One piece joins two battery cells in series and brings their midpoint to the board. 300,000 a year.

- Datum: on the cells' axis, midway in the 3 mm gap between them; x along the cells, y across, z up.
- At x = -1.5 mm: a positive button, 8 mm in diameter. At x = 1.5 mm: a flat negative can end. Both are thin steel, and the cells must stay cool. Round the button, 0.4 mm behind its face, lies the can's rim, which is negative; a fish paper ring 0.25 mm thick, 10 mm inside and 17.5 mm outside, covers it.
- Board: top at z = 11.95 mm, with a notch 1.6 mm wide centred on x = 1.35 mm, open at the front and ending at y = -5.1 mm. The solder land is on its -x side.
- Case: a hook below reaches up to z = -7.8 mm; stops behind reach y = 6.4 mm.
- Current: 16 A between the cells for 160 s; 10 mA to the board.

With 3 mm between the cells, no electrode can reach a finished joint. So the link leaves its progressive die as an open L, is welded to both cells, and is then folded into a U in a jig.

It is nickel silver, 0.3 x 12 mm, which welds and solders well. A slit of 1 x 6.5 mm in each leg parts the weld spots and leaves 3.3 mm² for the 16 A, or 4.8 A/mm². The strip overhangs the button and would short the cell on the can's rim, so the paper ring goes on before the weld. The U's underside lies 7.25 mm below the axis, 0.55 mm above the hook.

The midpoint wire carries almost nothing, so one leg simply runs on as a tap 2.5 mm wide. It passes the board's notch with 0.65 mm on either side and is bent over last, lapping the land by 2 mm. Bends have a 0.4 mm inside radius, more than the strip's thickness.

CAD program (FreeCAD, mm):

```python
"""Series link. A U between the cells; one leg runs on as the centre tap and laps the board."""

import math

import FreeCAD as App
import Part
from FreeCAD import Vector

HEIGHT = 26
CELL_D = 18.4
CELL_GAP = 3
AXIS_Z = 10.4
RING_T = 0.25
STRIP_T, STRIP_W, STRIP_Y, BEND_R, STRIP_R = 0.3, 12, -2.3, 0.4, 0.5
TIP, SLIT_W, SLIT_L = 4.5, 1, 6.5  # a strip ends this far past the cell's axis; the slit parts its weld spots
TAP_W = 2.5
TAP_FOOT = 2.8
LINK_DROP = 7.1
TAP_Y = STRIP_Y - (STRIP_W - TAP_W) / 2
BOARD_T = 1
INSULATOR_T = 1.5
BARRIER_Z, BARRIER_T = AXIS_Z + CELL_D / 2, RING_T
BOARD_Z = BARRIER_Z + BARRIER_T + INSULATOR_T
BOARD_TOP = BOARD_Z + BOARD_T
FOOT_RISE = BOARD_TOP - AXIS_Z


def point(x, z):
    return Vector(x, STRIP_Y - STRIP_W / 2, z)


def bend(x, z, radius, start, end):
    """Start, middle and end of an arc about x and z, between two angles in degrees."""
    angles = [math.radians(a) for a in (start, (start + end) / 2, end)]
    return [point(x + radius * math.cos(a), z + radius * math.sin(a)) for a in angles]


def strip(x, top):
    """Bent strip along a centre line in x and z, with the weld slit on the cells' axis."""
    half = STRIP_T / 2
    inner, outer = BEND_R, BEND_R + STRIP_T
    bend_x = x - half - inner
    low, high = -LINK_DROP + half + inner, top - half - inner
    stops = [
        [point(-x - half, TIP)],
        bend(-bend_x, low, outer, 180, 270),
        bend(bend_x, low, outer, 270, 360),
        bend(bend_x, high, outer, 0, 90),
        [point(x - TAP_FOOT, top + half)],
        [point(x - TAP_FOOT, top - half)],
        bend(bend_x, high, inner, 90, 0),
        bend(bend_x, low, inner, 360, 270),
        bend(-bend_x, low, inner, 270, 180),
        [point(-x + half, TIP)],
    ]
    edges = []
    for previous, stop in zip(stops[-1:] + stops[:-1], stops):
        edges.append(Part.LineSegment(previous[-1], stop[0]).toShape())
        if len(stop) == 3:
            edges.append(Part.Arc(*stop).toShape())
    bent = Part.Face(Part.Wire(edges)).extrude(Vector(0, STRIP_W, 0))

    r, end = SLIT_W / 2, (SLIT_L - SLIT_W) / 2
    a, b = Vector(-CELL_GAP, r, -end), Vector(-CELL_GAP, r, end)
    c, d = Vector(-CELL_GAP, -r, end), Vector(-CELL_GAP, -r, -end)
    slot = Part.Wire([
        Part.LineSegment(a, b).toShape(),
        Part.Arc(b, Vector(-CELL_GAP, 0, end + r), c).toShape(),
        Part.LineSegment(c, d).toShape(),
        Part.Arc(d, Vector(-CELL_GAP, 0, -end - r), a).toShape(),
    ])
    slit = Part.Face(slot).extrude(Vector(2 * CELL_GAP, 0, 0))
    return bent.cut(slit)


def strip_corner(edge):
    return abs(edge.Length - STRIP_T) < 0.001 and abs(edge.CenterOfMass.y) > SLIT_W


x, top = (CELL_GAP - STRIP_T) / 2, FOOT_RISE + STRIP_T / 2
beside_tap = Part.makeBox(
    CELL_GAP, STRIP_W, HEIGHT - TIP, Vector(-CELL_GAP / 2, TAP_Y + TAP_W / 2, TIP)
)
link = strip(x, top).cut(beside_tap).removeSplitter()
link = link.makeFillet(STRIP_R, [edge for edge in link.Edges if strip_corner(edge)])

result = link
Part.show(result)
```
